A prosthetic thumb swings by hand and is held by friction. A spring pack presses on its hub through a plate, and that plate is your part. It must pass on the force but not the rotation, or the thumb would unscrew the shaft above.

Datum: the swing axis, and z = 0 on the upper face of the hub's friction washer (8 mm outside, 4.1 mm inside, friction 0.3). A 4 mm shaft runs through the middle. The springs above are discs of 8 mm outside and 4.2 mm inside. The plate drops in from above, down a barrel of 8.2 mm bore, whose lower end is at z = 1.1. One side of the bore has a round groove of 2.5 mm diameter, centred 4.2 mm from the axis.

The force is 420 N. The springs need their height, so stay under 3 mm. One per hand, 400 a year.

The friction washer drags the plate round with 0.3 x 420 N x 3.0 mm = 380 N mm. To hold that, the plate has a round lobe of 1.15 mm radius, centred 4.2 mm out, which lies in the barrel's groove with 0.1 mm to spare. It takes about 90 N.

The thickness follows from the gap. The washer's face is 1.1 mm below the barrel, so a thin plate would sit outside the groove. At 2.5 mm, 1.4 mm of the lobe stays engaged.

The disc is 8 mm across, which slides down the 8.2 mm bore and covers the whole washer. The hole is 4.1 mm, free on the shaft.

The lobe's two roots must pass the sharp edges between bore and groove. Hollows of 0.25 mm radius, centred 0.3 mm beside the lobe, would leave metal that overlaps those edges by 0.05 mm a side, and the plate would not go down the barrel. So the roots are fillets of 0.1 mm radius that run into disc and lobe. They are centred on the edges, and clear them by 0.1 mm.

It is a flat outline of one thickness, so it is laser-cut from stainless sheet and its hole drilled in a jig. At 400 a year that needs no press tool. Stainless 304 stays clean beside a dry friction face.

CAD program (CadQuery, mm):

```python
"""Pressure plate. Its lobe lies in the barrel's groove, so that the thumb turns neither springs nor shaft."""

import math
import cadquery as cq

BARREL_BORE = 8.2
KEY_LOBE = (4.2, 2.5)
FRICTION_WASHER, PRESSURE_T = (4.1, 8, 0.5), 2.5


def tangent(a, b):
    """The ends of the line that touches two (x, y, radius) circles, taken anticlockwise; a negative radius is a hollow."""
    (ax, ay, ra), (bx, by, rb) = a, b
    way = math.atan2(by - ay, bx - ax) - math.acos((ra - rb) / math.hypot(bx - ax, by - ay))
    x, y = math.cos(way), math.sin(way)
    return (ax + x * ra, ay + y * ra), (bx + x * rb, by + y * rb)


PRESSURE_R, LOBE_R = BARREL_BORE / 2 - 0.1, KEY_LOBE[1] / 2 - 0.1
# The fillets at the lobe's roots are centred on the sharp edges between the barrel's bore and its groove.
EDGE_Y = (KEY_LOBE[1] ** 2 / 4 - BARREL_BORE**2 / 4 - KEY_LOBE[0] ** 2) / (2 * KEY_LOBE[0])
EDGE_X = math.sqrt(BARREL_BORE**2 / 4 - EDGE_Y**2)
ROOT_R = 0.099  # just under the play of 0.1, which leaves a short line between two arcs

root = (-EDGE_X, EDGE_Y, -ROOT_R)
p1, p2 = tangent((0, 0, PRESSURE_R), root)
p3, p4 = tangent(root, (0, -KEY_LOBE[0], LOBE_R))
q1, q2, q3, q4 = [(-x, y) for x, y in (p1, p2, p3, p4)]

result = (
    cq.Workplane("XY")
    .moveTo(*p1)
    .lineTo(*p2)
    .tangentArcPoint(p3, relative=False)
    .lineTo(*p4)
    .threePointArc((0, -KEY_LOBE[0] - LOBE_R), q4)
    .lineTo(*q3)
    .tangentArcPoint(q2, relative=False)
    .lineTo(*q1)
    .threePointArc((0, PRESSURE_R), p1)
    .close()
    .extrude(PRESSURE_T)
    .faces(">Z")
    .workplane(origin=(0, 0, PRESSURE_T))
    .hole(FRICTION_WASHER[0])
)
```
